A walking robot's hip and ankle each hold a two-servo block that rolls sideways inside a fork. Datum: where the roll axis crosses the leg's vertical axis.

- Base face: 29 mm along the vertical axis. At the hip it meets a horn with four M2 on a 16 mm circle round that axis; at the ankle a sole with M2 holes 8 mm to each side, 8 ahead and 40 behind.
- Roll horn: face 52.5 mm behind, four M2 on a 16 mm circle.
- Front pivot: boss face 19.5 mm ahead, 0.9 mm washer, 7.8 mm bush whose flange starts 4.8 mm from the boss.
- The thigh hangs on two round eyes, 11.5 mm in radius about the pitch axis, which runs from side to side through the datum. Their corners come 24.8 mm from the roll axis toward the base, but only 23.6 mm where they are 12 mm or more off the middle.
- Load: 1.5 N m at the roll horn, 17 N weight. Falls.
- 12,000 a year.

Roll torque enters at the rear cheek, but at the hip the fork is held round the vertical axis, 52 mm further forward. The base between them works in torsion, and that decides its shape. Under the thigh it can only be 4 mm thick, which leaves 0.2 mm to the swinging corners; ribs along the edges stop at 5.2 mm for the same reason. Behind the thigh the base rises to 7.5 mm, and since torsional stiffness goes nearly with the cube of thickness, as a plain plate 28 mm wide that part is about 6 times stiffer.

The cheeks are 3.5 mm thick and 73.2 mm apart at the axis, which leaves 0.1 mm at the horn and 0.2 mm beside the washer. I mould it in PC-ABS, tough enough for falls. The cheeks lean apart by half a degree for draft, and slides form their holes. The base repeats one hole pattern at three places 16 mm apart, so the same piece fits horn and sole. Its hexagonal pockets take an M2 nut or a screw head.

CAD program (CadQuery, mm):

```python
"""Wide fork: X to the rear, Z from the base face toward the roll axis. The brief's datum lies at (-16, 0, 29)."""

import math
import cadquery as cq

GRID = 8
DRAFT = 0.6
M2_HOLE, M2_SINK, M2_SINK_DEPTH = 2.2, 4.3, 1.5
M2_POCKET = 4.2
CROSS = [(GRID, 0), (0, GRID), (-GRID, 0), (0, -GRID)]
SQUARE = [(GRID, GRID), (-GRID, GRID), (-GRID, -GRID), (GRID, -GRID)]
FORK_GAP, CHEEK, BASE, BASE_FLOOR, FORK_CORNER, FORK_RIB = 41.2, 3.5, 4, 2, 5, 2
FORK_OUTER = FORK_GAP / 2 + CHEEK
BUSH_BORE, WINDOW = 8, (8, 2, 8.5)
BROAD = 28
WIDE_REACH = 29
SMALL_EYE = 11.5
LOW_RIB = 7
WIDE_RIB = 5.2  # passes the thigh's eyes over the whole roll
WIDE_BED = (-6.5, -3, 7.5)  # behind the eyes the base rises between these places to this depth, against the twist of standing on one leg
EYE_RAMP = (2, 0.7)  # lead-in on the inside of each eye: length and depth
BLOCK_SPAN = 32  # from the pitch axis back to the middle of the roll servo


def slope(degrees):
    return math.tan(math.radians(degrees))


def profile(plane, points):
    """A closed outline on a plane."""
    return cq.Workplane(plane).polyline(points).close()


def both_sides(points):
    """An outline from its right half."""
    return [*points, *[(-x, y) for x, y in reversed(points)]]


def downward(z):
    """A workplane at height z that faces the base."""
    return cq.Workplane(cq.Plane(origin=(0, 0, z), xDir=(1, 0, 0), normal=(0, 0, -1)))


def inward(s, z):
    """A workplane on the outside of a cheek at height z that faces the gap."""
    return cq.Workplane(cq.Plane(origin=(s * outer, 0, z), xDir=(0, 1, 0), normal=(-s, 0, 0)))


def tangent(point, centre, r, side):
    dx, dy = point[0] - centre[0], point[1] - centre[1]
    angle = math.atan2(dy, dx) + side * math.acos(r / math.hypot(dx, dy))
    return centre[0] + r * math.cos(angle), centre[1] + r * math.sin(angle)


def inside(z):
    """The cheeks lean apart by their draft; the gap holds at the joint's axis."""
    return (FORK_GAP + span) / 2 + (z - reach) * slope(0.5)


def cheek_crown():
    """The inner face's last two points: a ramp at the eye's crown leads the servo in."""
    (length, depth), start = EYE_RAMP, reach + eye - EYE_RAMP[0]
    return [(inside(start), start), (inside(start) + depth * (length + 1) / length, start + length + 1)]


reach = WIDE_REACH
width = BROAD
eye = SMALL_EYE
rib = WIDE_RIB
span = BLOCK_SPAN

outer, top, axis = FORK_OUTER + span / 2, reach + eye + 1, (0, reach)
crown = cheek_crown()
rise = max(rib, LOW_RIB)
edge = width / 2 - rise * slope(DRAFT)
left, right = (-edge, rise), (edge, rise)
stations = [-span / 2, 0, span / 2]
nuts = sorted({(s + x, y) for s in stations for x, y in CROSS + SQUARE})

start, end = tangent(right, axis, eye, 1), tangent(left, axis, eye, -1)
cheek = (
    cq.Workplane("YZ")
    .moveTo(*end)
    .lineTo(*left)
    .lineTo(-width / 2, 0)
    .lineTo(width / 2, 0)
    .lineTo(*right)
    .lineTo(*start)
    .threePointArc((0, reach + eye), end)
    .close()
    .extrude(outer, both=True)
)
part = cheek
for s in (1, -1):
    corner = [(s * (outer - FORK_CORNER - 1), -1), (s * (outer + 1), -1), (s * (outer + 1), FORK_CORNER + 1)]
    part = part.cut(profile("XZ", corner).extrude(width, both=True))
part = part.faces("|X").edges().filter(lambda e: e.Center().z > FORK_CORNER + 0.1).chamfer(0.5)

# the throat, and the ribs along the base with their gussets
throat = both_sides([(inside(rib) - 3, rib), (inside(rib + 0.9) - 0.9, rib + 0.9), (inside(rib + 3), rib + 3), *crown])
part = part.cut(profile("XZ", throat).extrude(2 * width, both=True))
floor = both_sides([(inside(BASE) - 2.5, BASE), (inside(BASE + 2.5), BASE + 2.5), *crown])
wall = width / 2 - FORK_RIB
between = both_sides([(wall, BASE - 1), (wall + top * slope(DRAFT), top)])
part = part.cut(
    profile("XZ", floor).extrude(width, both=True).intersect(profile("YZ", between).extrude(outer, both=True))
)

deep = WIDE_BED[2]
bed = [(WIDE_BED[0], BASE), (inside(BASE) + 0.5, BASE), (inside(BASE) + 0.5, deep), (WIDE_BED[1], deep)]
part = part.union(profile("XZ", bed).extrude(width, both=True).intersect(cheek))

# base: horn pattern and square pattern, with nut pockets
flats = M2_POCKET + 2 * deep * slope(DRAFT)
part = part.cut(
    downward(BASE_FLOOR + deep)
    .pushPoints(nuts)
    .polygon(6, flats / math.cos(math.radians(30)))
    .extrude(deep, taper=DRAFT)
)
part = part.cut(cq.Workplane("XY").pushPoints(nuts).circle(M2_HOLE / 2).extrude(BASE))
part = part.cut(
    downward(deep).pushPoints([(s, 0) for s in stations]).circle((BUSH_BORE + 0.15) / 2).extrude(deep, taper=1)
)
pockets = (
    cq.Sketch()
    .push([(s * (span / 2 + 14.2), y) for s in (1, -1) for y in (-7.4, 7.4)])
    .rect(4, 4.6)
    .reset()
    .vertices()
    .fillet(0.8)
)
part = part.cut(
    cq.Workplane("XY", origin=(0, 0, BASE_FLOOR)).placeSketch(pockets).extrude(deep - BASE_FLOOR + 0.5, taper=-DRAFT)
)

for s in (1, -1):
    # cable window in the corner
    part = part.cut(
        downward(WINDOW[2])
        .center(s * (inside(0) - 2.6), 0)
        .rect(6.4, WINDOW[0] - 0.4)
        .extrude(WINDOW[2] - WINDOW[1], taper=1)
    )
    part = part.cut(
        inward(s, (WINDOW[1] + WINDOW[2]) / 2)
        .rect(WINDOW[0] + 0.2, WINDOW[2] - WINDOW[1] + 0.2)
        .extrude(CHEEK + 0.6, taper=1)
    )
    # cheek: bush bore, sunk horn screws
    part = part.cut(inward(s, reach).circle((BUSH_BORE + 0.04) / 2).extrude(CHEEK + 0.3, taper=0.5))
    part = part.cut(inward(s, reach).pushPoints(CROSS).circle(M2_SINK / 2).extrude(M2_SINK_DEPTH))
    part = part.cut(inward(s, reach).pushPoints(CROSS).circle(M2_HOLE / 2).extrude(CHEEK + 0.3))

result = part
```
